A steer axle hangs on two leaf springs, and the pin at each end of a spring is held by a pair of these parts under the frame rail. Taking the pin's axis and the spring's middle plane as datum, the rail's flat underside is 50 mm up and reaches 50 mm to each side; the spring eye or shackle between the pair is 70 mm wide, and the pin is 25 mm thick. Each part takes up to 13.5 kN upward at rest, 34 kN over bumps, and at the front pins 19 kN lengthwise in braking. Road salt and spray reach it; 240 are needed a year.

The pair has to fit between the spring eye, 35 mm from the middle, and the flange's edge at 50 mm. A 12.7 mm plate set 0.5 mm off the eye ends at 48.2 mm, so it still stands wholly on the flange. But only 1.8 mm of flange is left outside it, too little for a fillet weld. So the foot's outer edge has a 6 mm bevel at 45°, which is filled from outside; the inner side has room for a fillet. The plate is the same fore and aft, so one part, turned round, serves on either side of the spring.

It is laser-cut from S355, bevelled, welded on, and hot-dip galvanised with the frame against the salt. The 25 mm hole is drilled and reamed only then, in line through both plates, because welding would pull two finished holes out of line and zinc would narrow them. Grease on the pin guards the bare bore.

Over bumps the pin bears with 34,000/(25 × 12.7) = 107 MPa. Braking bends the plate at the rail with 19 kN × 50 mm. The foot is 180 mm long there, which keeps this to about 14 MPa. Below, the plate narrows to a rounded end 38 mm under the pin's axis, since weight presses the pin upward and only rebound loads that end.

CAD program (FreeCAD, mm):

```python
"""Spring hanger. The origin is on the pin's axis, in the plate's inner face; X runs outward, Y along the rail, Z up."""

import FreeCAD as App
import Part
from FreeCAD import Vector

T13 = 12.7
RAIL_LOW = 620
EYE_Z = 570
SPRING_PIN_D = 25
WELD_BEVEL = 6  # at 45 degrees; the flange has no room for a fillet outside the plate

top = RAIL_LOW - EYE_Z
points = [(-90, top), (-32, -38), (32, -38), (90, top)]
outline = Part.makePolygon([Vector(0, y, z) for y, z in points + points[:1]])
part = Part.Face(outline).extrude(Vector(T13, 0, 0))

# the two lower corners
corners = [
    e for e in part.Edges
    if abs(e.CenterOfMass.x - T13 / 2) < 0.01 and abs(e.CenterOfMass.z + 38) < 0.01
]
part = part.makeFillet(30, corners)

part = part.cut(Part.makeCylinder(SPRING_PIN_D / 2, T13 + 2, Vector(-1, 0, 0), Vector(1, 0, 0)))

foot = [
    e for e in part.Edges
    if abs(e.CenterOfMass.x - T13) < 0.01 and abs(e.CenterOfMass.z - top) < 0.01
]
part = part.makeChamfer(WELD_BEVEL, foot)  # the outer edge

result = part
Part.show(result)
```
